The forearm of our robot arm needs its main member. It runs from a collar on the roll joint to a fitting at the wrist, which stands off to one side.

Datum is the bottom of the collar's socket, x along the roll axis. That socket is 27.2 mm in bore and 25 deep. The wrist socket has the same size, faces back along x, and its bottom is at x = 391.5, z = 89. Each socket has three 2.5 mm holes, 120° apart, 13.5 from its bottom. One faces +y at the collar and +z at the wrist.

The worst bending is about 15.5 Nm at the collar's mouth, and the roll joint can twist the tube with 20 Nm. Cable ties go round it. It's lifted by the joints behind it, so grams matter. Two a year.

Both sockets point along x but lie 89 mm apart, so a straight tube won't do. One tube with two equal bends avoids a joint in the middle.

I take 6061 tube, 27 × 1.5 mm, which leaves 0.1 mm all round for epoxy. Its section modulus is 726 mm³: bending gives 15,500 / 726 = 21 MPa and twist 20,000 / 1,452 = 14 MPa. Both are low.

The bends have their corners at x = 62.5 and 330.5, which makes them 18.4° each. On a 130 mm radius they leave 41 mm straight at the collar end and 40 at the wrist, more than the 25 mm sockets need. The outer side stretches by 13.5 / 130 = 10%, close to what the T6 temper stands, so the tube is bent in the softer T4 temper and aged to T6 afterwards.

Three 2.5 mm rivet holes an end are drilled after bending, so that they match the sockets' angles.

The part in OpenSCAD (millimetres):

```openscad
/* Forearm tube. */

$fn = 96;
eps = 0.01;

rivet_hole = 2.5;
rivet_angles = [0, 120, 240];
rivet_back = 11.5;
rivet_depth = 3;
carrier_t = 2;  // flange, motor plate and pilot of the motor carrier

// Small joint
small_face = 34;
small_floor = 2;
small_spline_w = 6;
small_mount = small_spline_w + carrier_t;  // from the spline's seat back to the carrying link

fore_l = 500;
tube_d = 27;
tube_wall = 1.5;
bend_r = 130;
// the bends' corners, from the elbow joint's axis, which lies 81.5 before the collar socket's bottom
first = 144;
second = 412;
socket_l = 25;
elbow_reach = 37.5;
wrist_h = 28;
fitting_d = 54;
fitting_drop = 19;
crank = fitting_drop + small_mount + small_face + wrist_h;
fore_start = elbow_reach + small_mount + small_face + small_floor;
fore_end = fore_l - fitting_d / 2;
length = fore_end - fore_start;

slope = atan2(crank, second - first);
tangent = bend_r * tan(slope / 2);  // from a bend's corner to the ends of its arc
bend_steps = 16;

// Stations along the tube's middle: x, z and slope
function path(extra) = [
    [-extra, 0, 0],
    for (i = [0 : bend_steps])
        let (a = slope * i / bend_steps)
        [first - fore_start - tangent + bend_r * sin(a), bend_r * (1 - cos(a)), a],
    for (i = [0 : bend_steps])
        let (a = slope * (1 - i / bend_steps))
        [second - fore_start + tangent - bend_r * sin(a), crank - bend_r * (1 - cos(a)), a],
    [length + extra, crank, 0]
];

module bent_rod(d, extra = 0) {
    stations = path(extra);
    n = $fn;
    last = len(stations) - 1;
    points = [
        for (s = stations, j = [0 : n - 1])
            let (y = d / 2 * cos(360 * j / n), h = d / 2 * sin(360 * j / n))
            [s[0] - h * sin(s[2]), y, s[1] + h * cos(s[2])]
    ];
    faces = [
        [for (j = [0 : n - 1]) j],
        for (i = [0 : last - 1], j = [0 : n - 1])
            let (k = (j + 1) % n)
            [i * n + k, i * n + j, (i + 1) * n + j, (i + 1) * n + k],
        [for (j = [n - 1 : -1 : 0]) last * n + j]
    ];
    polyhedron(points, faces, convexity = 6);
}

// Round a tube that lies along x, looking outward.
module rivet_holes(x, d, z = 0, flip = 0) {
    for (a = rivet_angles)
        translate([x, 0, z])
            rotate([a + flip, 0, 0])
                translate([0, 0, d / 2 - rivet_depth])
                    cylinder(d = rivet_hole, h = rivet_depth + eps);
}

difference() {
    bent_rod(tube_d);
    bent_rod(tube_d - 2 * tube_wall, eps);
    rivet_holes(socket_l - rivet_back, tube_d, flip = -90);
    rivet_holes(length - socket_l + rivet_back, tube_d, crank);
}
```
